- Joins the hollow shaft of a servo motor to that of a reducer, end to end. Two per robot arm, 400 a year.
- Datum: the motor's flange face.
- Motor shaft: Ø45, up to 15; key 4 wide and 8 long, centred at 9, standing 1.5 out of the shaft.
- Reducer shaft: Ø45, from 16 to 28; an equal key centred at 21.
- Fixed faces: the motor's pilot ends at 3, the reducer's at 26. Nothing that turns may touch them.
- A housing of Ø80 surrounds it.
- Cables run through both shafts, so the bore must stay free.
- Torque: 7.2 N·m at peak, reversing; up to 3,700 rpm.
- When the motor is drawn off, the coupling must come with it.

With cables in the bore, the joint has to lie outside the shafts: a sleeve that slides over both. Between the fixed faces there are 23 mm. I make it 22 mm long, with half a millimetre free at each end.

The wall is 5 mm, so the outside is Ø55. One keyway, broached right through, serves both keys and leaves 3.2 mm of wall over it. At 7.2 N·m each key carries 7.2 / 0.0225 = 320 N on about 4 × 1.5 mm of flat side, which is 53 MPa. 7075-T6 is far from yielding there, so reversals don't widen the slot. It is turned from tube.

An M4 set screw, a quarter turn from the keyway and 9 mm from the motor's flange, grips the motor's shaft only. The reducer's end just slides, so the sleeve leaves with the motor.

CAD program (OpenSCAD, mm):

```openscad
// Large coupling.

$fn = 180;

eps = 0.01;

LEAD = 0.5;
SHAFT_OUT = 12;
SHAFT_GAP = 1;
INPUT_PILOT_H = 2;
HOLLOW_PILOT_H = 3;
HOLLOW_KEY = [4, 8, 2.5];

reducer_shaft = 45;
motor_shaft = 15;  // length
adapter_t = SHAFT_OUT + SHAFT_GAP + motor_shaft;

COUPLING_WALL = 6;
COUPLING_GAP = 0.5;

coupling_d = reducer_shaft + 2 * COUPLING_WALL - 2;
coupling_long = adapter_t - HOLLOW_PILOT_H - INPUT_PILOT_H - 2 * COUPLING_GAP;
coupling_keyway = reducer_shaft / 2 + HOLLOW_KEY[0] - HOLLOW_KEY[2] + 0.3;
motor_key_at = (HOLLOW_PILOT_H + motor_shaft) / 2;
coupling_tap = 4;

// A turned sleeve with all its edges chamfered by lead.
module bush(bore, outside, long, lead) {
    r = bore / 2;
    R = outside / 2;
    rotate_extrude()
        polygon([
            [r + lead, 0], [R - lead, 0],
            [R, lead], [R, long - lead],
            [R - lead, long], [r + lead, long],
            [r, long - lead], [r, lead]
        ]);
}

difference() {
    // The keyed sleeve over both hollow shafts. It stays on the motor's when the motor is drawn off.
    translate([0, 0, HOLLOW_PILOT_H + COUPLING_GAP])
        bush(reducer_shaft, coupling_d, coupling_long, LEAD);

    // Tapped hole through the wall, over the motor's key
    translate([0, coupling_d / 2 - COUPLING_WALL, motor_key_at])
        rotate([-90, 0, 0])
            cylinder(d = coupling_tap, h = COUPLING_WALL + eps);

    // Keyway
    translate([0, -HOLLOW_KEY[0] / 2, 0])
        cube([coupling_keyway, HOLLOW_KEY[0], adapter_t]);
}
```
